Inside a 25 kV elbow plug this piece stands at line voltage, screens the air round the cable lug, and latches the plug to its bushing. The datum is where the probe's axis X crosses the cable's axis Z.

The lug's top is 18 mm across with flats 12 mm apart, up to z = 10; its 17 mm barrel ends at z = -68, and cable insulation of 20.5 to 24.5 mm follows. A 12.7 mm probe leaves along +X; its other end, 7.5 mm across, reaches x = -12. The bushing's cone tip is 34 mm across at x = 36, its latch groove 28.5 at x = 32, its bead 33 back to x = 26; its nose needs 26 mm diameter to x = 12. These bushing sizes are estimates, to be held against IEEE 386 before the cores are cut.

Keep 8 mm of insulation to the earthed jacket, whose radius is 20.8 mm round the leg and 25 to 31 round the head, with its back wall at x = -24.5. The latch should release at 222 to 890 N. Yearly need: 150,000.

Air beside bare live metal would discharge, so the insert is conductive EPDM that touches the lug and puts that air at one potential. It is moulded over two crossing cores; the socket's core draws first, and the latch ring strips off it by stretching.

The ring's bore is 27 mm, 1.5 under the bushing's groove, and it stands 2.25 mm proud of the recess behind it. The release force is still to be tested.

The pocket is 0.5 mm a side smaller than the lug's top, so it hugs the metal and keeps the flats square to the probe. Below it the bore is 19 mm, which the lug clears on its way up. The leg is 24 mm outside and runs to z = -90, so it grips 22 mm of cable insulation beyond the barrel. That leaves 8.8 mm of insulation to the jacket. The outer edges are rounded, 10 mm at the back and 2 mm or so at the ends, to ease the field.

The model, in CadQuery:

```python
"""Inner insert."""

import cadquery as cq

ENTRY_Z = -190  # the cable mouth, below the probe
MOUTH_X = 134
FLARE_H = 6
BORE_R = 9.5  # stretches 8 to 29% over cable insulation of 20.5 to 24.5
NECK_IN_R, LEAD_IN_R, SCREEN_END = 10.5, 13.5, -160  # seat for the cable's screen, 22.5 to 26.5
BUSHING_DS, SOCKET_GRIP = (65, 46, 34, 28.5, 33), 1.5  # its shoulder, the cone's foot and tip, its groove and its bead; the rubber is so much smaller
CUFF_IN_R, SOCKET_R, TIP_R, RING_R, FLOOR_R = ((d - SOCKET_GRIP) / 2 for d in BUSHING_DS)
CUFF_X, TIP_X, RING_X, FLOOR_X, CUFF_MOUTH_R = 118, 36, 32, 26, 33
NOSE_X, NOSE_R, PASSAGE_R = 12, 13, 6.75
INSERT_BACK, INSERT_BACK_R, INSERT_FRONT, INSERT_R = -15, 13.5, 48, 19.5
INSERT_LEG_R, INSERT_END, POCKET_GRIP = 12, -90, 0.5
LUG_R, TAB_T, TAB_H, TAB_R = 9, 12, 20, 2
WELD_Z = -16
STUB_H = 3
THREAD_D = 9.525
PILOT_L = 6
SEAT_X = TAB_T / 2  # the rod's shoulder clamps here

X_AXIS, Z_AXIS = (1, 0), (0, 1)  # as seen in the XZ workplane


def outline(*corners):
    """A polygon; a third number rounds that corner."""
    points = [c[:2] for c in corners]
    shape = cq.Sketch().polygon(points + points[:1])
    for u, v, radius in (c for c in corners if len(c) == 3):
        shape = shape.vertices(cq.selectors.NearestToPointSelector((u, v, 0))).fillet(radius).reset()
    return shape


def turned(axis, *corners):
    """A half section of (x, z) corners, spun about X or Z."""
    return cq.Workplane("XZ").placeSketch(outline(*corners)).revolve(360, (0, 0), axis)


def cable_bore():
    """Funnel, seat for the cable's screen, bore for its insulation, and a pocket that hugs the lug's top."""
    pocket = LUG_R - POCKET_GRIP
    bore = turned(Z_AXIS, (0, ENTRY_Z), (LEAD_IN_R, ENTRY_Z), (NECK_IN_R, ENTRY_Z + FLARE_H, 6), (NECK_IN_R, SCREEN_END - 2), (BORE_R, SCREEN_END),
                  (BORE_R, WELD_Z), (pocket, WELD_Z + STUB_H), (pocket, TAB_H / 2, TAB_R), (0, TAB_H / 2))
    return bore.cut(flats(TAB_T - 2 * POCKET_GRIP, 2))


def flats(thickness, lead_in):
    cheek = outline((thickness / 2, -TAB_H / 2, lead_in), (2 * LUG_R, -TAB_H / 2), (2 * LUG_R, TAB_H), (thickness / 2, TAB_H))
    return cq.Workplane("XZ").placeSketch(cheek).extrude(LUG_R, both=True).mirror("YZ", union=True)


def socket():
    """Room for the bushing: its shoulder, its cone, the groove that takes the locking ring, its nose; then the probe's passage."""
    end, pilot = -SEAT_X - PILOT_L - 0.5, THREAD_D / 2 + 0.25
    return turned(X_AXIS, (end, 0), (end, pilot, 1), (0, pilot), (0, PASSAGE_R), (NOSE_X, PASSAGE_R, 1), (NOSE_X, NOSE_R, 1.5), (FLOOR_X, NOSE_R, 0.5),
                  (FLOOR_X, FLOOR_R, 1.5), (RING_X - 3.5, FLOOR_R, 2), (RING_X - 1.2, RING_R, 2), (RING_X + 1.2, RING_R, 2), (TIP_X, TIP_R, 3),
                  (CUFF_X, SOCKET_R, 3), (CUFF_X, CUFF_IN_R, 1), (MOUTH_X - 3, CUFF_IN_R, 4), (MOUTH_X, CUFF_MOUTH_R), (MOUTH_X, 0))


def insert_outside():
    body = turned(X_AXIS, (INSERT_BACK, 0), (INSERT_BACK, INSERT_BACK_R, 10), (FLOOR_X, INSERT_R, 30), (INSERT_FRONT, INSERT_R, 2), (INSERT_FRONT, 0))
    leg = turned(Z_AXIS, (0, 0), (0, INSERT_END), (INSERT_LEG_R, INSERT_END, 2.2), (INSERT_LEG_R, 0))
    # the seam where the leg meets the body
    reach = INSERT_LEG_R + 1
    seam = cq.selectors.BoxSelector((-reach, -reach, -INSERT_R), (reach, reach, 0), boundingbox=True)
    return body.union(leg).edges(seam).fillet(3)


result = insert_outside().cut(socket()).cut(cable_bore())
```
